The front housing of an oil-filled reducer carries its slow shaft and hangs the whole drive from a machine's flange. From that flange's face, the datum, the shaft's two 40 × 80 × 18 mm ball bearings lie at 12–30 and 39–57 mm, and a 40 × 80 × 10 mm lip seal lies ahead of them. The flange is 240 mm across, with a 110 mm register bore 5 mm deep and four M12 bolts on 210 mm, at 45° to the vertical. At 74 mm a ring is joined, 210 mm outside with a 147 mm bore, by six M8 studs on 188 mm, one of them, seen from the ring, 15° above the horizontal on the right. A 112 mm disc on the shaft turns from 60 mm on. The shaft lies level, and pushes back with 4 kN and, at times, forwards. The oil must be filled, checked and drained. Yearly need: 300.

Two flanges, a bearing boss and an oil space in one stiff piece suit a sand casting. It is cast iron, machined only on seats, faces and holes.

One 80 mm bore takes the seal and both bearings, so a single chucking keeps them in line. Two circlip grooves lie between the bearings: the front bearing's outer ring bears on one when the shaft pushes back, and the rear one's on the other when it pushes forwards.

Around the boss lies an oil space of about 66 mm radius, with draft and 6 mm corner radii for the mould. The neck is 160 mm across, so the M12 heads and their washers sit on a faced ring outside it. A 110 mm register and a 147 mm spigot centre the neighbours. The six M8 holes are tapped through the 15 mm rear flange. Three M10 × 1 holes in the neck serve as drain, level and filler.

The model, in CadQuery:

```python
"""Output case."""

import cadquery as cq

CASE_L = 74
REAR_FLANGE_D = 240
REAR_PCD = 210
REGISTER_D = 110
REGISTER_L = 4
RING_D = 210
RING_BORE = 147
SPIGOT_H = 3
CASE_NECK_D = 160
CASE_FLANGE_T = 15
STUDS = 6
STUD_PCD = 188
STUD_START = 15
MAIN_BEARING = (40, 80, 18)  # 6208
CASE_BEARINGS = (12, 39)
CASE_GROOVE = (83.5, 2.65)
N7 = 0.02
PLUG_Z, PLUG_ANGLES = 38, (-90, -20, 30)  # drain, oil level, and filler with breather


def outline(*corners):
    """A closed outline through (x, y) or (x, y, corner radius)."""
    points = [corner[:2] for corner in corners]
    sketch = cq.Sketch().polygon(points + points[:1])
    for x, y, *radius in corners:
        if radius:
            sketch.reset().vertices(cq.selectors.NearestToPointSelector((x, y, 0))).fillet(radius[0])
    return sketch.reset()


def section(*corners):
    """The half section (r, z) of a round piece."""
    return cq.Workplane("XZ").placeSketch(outline(*corners))


SPIGOT_R, CAVITY_R = RING_BORE / 2 - 0.03, 66
REGISTER_R = (REGISTER_D - 0.06) / 2
MAIN_SEAT_R = (MAIN_BEARING[1] - N7) / 2
CASE_SEAT_R = REAR_PCD / 2 - 14  # the flange is faced down to here for the bolt heads
CASE_NECK = [(REAR_FLANGE_D / 2, CASE_FLANGE_T), (CASE_SEAT_R, CASE_FLANGE_T), (CASE_SEAT_R, CASE_FLANGE_T + 3), (CASE_NECK_D / 2, CASE_FLANGE_T + 3.5, 4),
             (CASE_NECK_D / 2, CASE_L - CASE_FLANGE_T - 1.5, 4), (RING_D / 2, CASE_L - CASE_FLANGE_T)]
CASE_BOSS_END = CASE_BEARINGS[1] + MAIN_BEARING[2]
CASE_CAVITY = [(CAVITY_R, CASE_L + SPIGOT_H), (CAVITY_R - 1, 18, 6), (51, 18, 6), (50, CASE_BOSS_END)]
CASE_GROOVES = (CASE_BEARINGS[0] + MAIN_BEARING[2], CASE_BEARINGS[1] - CASE_GROOVE[1])

bore = MAIN_SEAT_R
case = section(
    (bore, 2 - REGISTER_L), (bore + 0.7, -REGISTER_L), (REGISTER_R, -REGISTER_L), (REGISTER_R, 0), (REAR_FLANGE_D / 2, 0), *CASE_NECK,
    (RING_D / 2, CASE_L), (SPIGOT_R, CASE_L), (SPIGOT_R, CASE_L + SPIGOT_H), *CASE_CAVITY, (bore, CASE_BOSS_END),
).revolve(360, (0, 0, 0), (0, 1, 0))

for z in CASE_GROOVES:
    case = case.cut(cq.Workplane("XY", origin=(0, 0, z)).circle(CASE_GROOVE[0] / 2).extrude(CASE_GROOVE[1]))

case = case.cut(cq.Workplane("XY").polarArray(REAR_PCD / 2, 45, 360, 4).circle(6.75).extrude(PLUG_Z))

studs = (
    cq.Workplane("XY", origin=(0, 0, CASE_L))
    .polarArray(STUD_PCD / 2, STUD_START, 360, STUDS)
    .circle(4)  # M8
    .extrude(-PLUG_Z)
)
case = case.cut(studs)

plug = cq.Workplane("YZ", origin=(CASE_NECK_D / 2 - 22, 0, PLUG_Z)).circle(5).extrude(22)  # M10 x 1
for angle in PLUG_ANGLES:
    case = case.cut(plug.rotate((0, 0, 0), (0, 0, 1), angle))

result = case
```
